- 2,000 a year are needed, to carry a thin metal bellows on a vacuum flange.
- Datum: the end seated in the flange, z = 0.
- Flange, stainless 304: socket 62.7 mm across and 3 deep, with an R0.4 bottom corner; bore 60.2, to be continued without a step. The seam is made from inside, and the gap behind it must vent outwards.
- Clamps: need the space outside 70 across from z = 5 to 17.
- Bellows: 0.14 mm stainless foil. Its end flank crosses 73.5 across at z = 20.66 and leans 4°, so that it lies further from the flange towards the axis. It needs backing near that diameter. Its edge can be rolled back 1.4 mm towards the flange, at 74 across, and sealed there from outside.
- Axial load: up to 490 N.
- Service: high vacuum to 0.5 bar gauge, −20 to 150 °C, dry exhaust.

The foil needs solid metal behind its flank and under its rolled edge, so the tube ends in a flare 74 mm across.

We have no tube flaring, so a disc of 1.6 mm stainless 304 is spun to a flared cup, then turned and parted from its bottom. The flare is R5 inside and R3.4 outside, which keeps the wall even round the bend. Its back lies at z = 19.2, clear of the clamps.

Spun walls vary, so every fit is turned. The spigot is 62.6 mm across and 3 mm long. It slips into the socket with 0.1 mm of play, which vents the gap, and a 0.5 mm chamfer clears the socket's corner. From 70.5 mm out, the flare's face is cut to the flank's 4°. The rim is held to h9 so that the cuff fits tightly, and its edge is R0.5 for the foil to turn over.

At 6.1 mm of lever, 490 N bends the flare to about 36 MPa.

The part in build123d (millimetres):

```python
"""Weld neck. The end that bottoms in the flange lies on z = 0."""

from math import radians, tan
from build123d import *

LENGTH = 101.6  # sealing face to sealing face
FLANGE_T = 12
CLAW_DEPTH = 2
SOCKET_D = 62.7
SOCKET_AT = 7  # sealing face to the seam in the bore
BORE, WALL = 60.2, 1.6
NECK_D = BORE + 2 * WALL
FLARE_R, FLARE_D = 5, 74
SEAT_D = 70.5  # from here to the rim the face is turned to the lean of the end flank, and backs it
RIM_R = 0.5  # the ply turns over this edge
SPIGOT_D = SOCKET_D - 0.1  # turned to a slip fit, which vents the socket to the air
SPIGOT_L, RUN_OUT = FLANGE_T - CLAW_DEPTH - SOCKET_AT, (NECK_D - SPIGOT_D) / 2
LEAD_IN = 0.5  # clears the socket's corner
CREST_D, ROOT_D = 83.5, 63.5
FOLDS, PITCH = 7, 7.1  # seven roots and six crests
PLY = 0.14
LEAN = tan(radians(4))  # of the flanks, as they leave the dies
BELLOWS_L = FOLDS * PITCH  # as formed, before the ends are trimmed
MEAN_D = (CREST_D + ROOT_D) / 2
FLANK_AT = PITCH / 4 - PLY / 2  # the middle of a crest to the vacuum side of its flank, on the mean diameter
BELLOWS_AT = (LENGTH - BELLOWS_L) / 2
NECK_L = BELLOWS_AT + FLANK_AT + (MEAN_D - SEAT_D) / 2 * LEAN - SOCKET_AT
SEAT_FALL = (FLARE_D - SEAT_D) / 2 * LEAN


def rings(piece, *places):
    """The circular edges at each (diameter, z)."""
    return [edge for edge in piece.edges().filter_by(GeomType.CIRCLE) for d, z in places
            if abs(2 * edge.radius - d) + abs(edge.arc_center.Z - z) < 0.01]


with BuildPart() as neck:
    with BuildSketch(Plane.XZ):
        Polygon((BORE / 2, 0), (SPIGOT_D / 2, 0), (SPIGOT_D / 2, SPIGOT_L), (NECK_D / 2, SPIGOT_L + RUN_OUT),
                (NECK_D / 2, NECK_L - WALL), (FLARE_D / 2, NECK_L - WALL), (FLARE_D / 2, NECK_L - SEAT_FALL),
                (SEAT_D / 2, NECK_L), (BORE / 2, NECK_L), align=None)
    revolve(axis=Axis.Z)
    fillet(rings(neck, (NECK_D, NECK_L - WALL)), FLARE_R - WALL)
    fillet(rings(neck, (BORE, NECK_L)), FLARE_R)
    fillet(rings(neck, (FLARE_D, NECK_L - SEAT_FALL)), RIM_R)
    chamfer(rings(neck, (SPIGOT_D, 0)), LEAD_IN)

result = neck.part
```
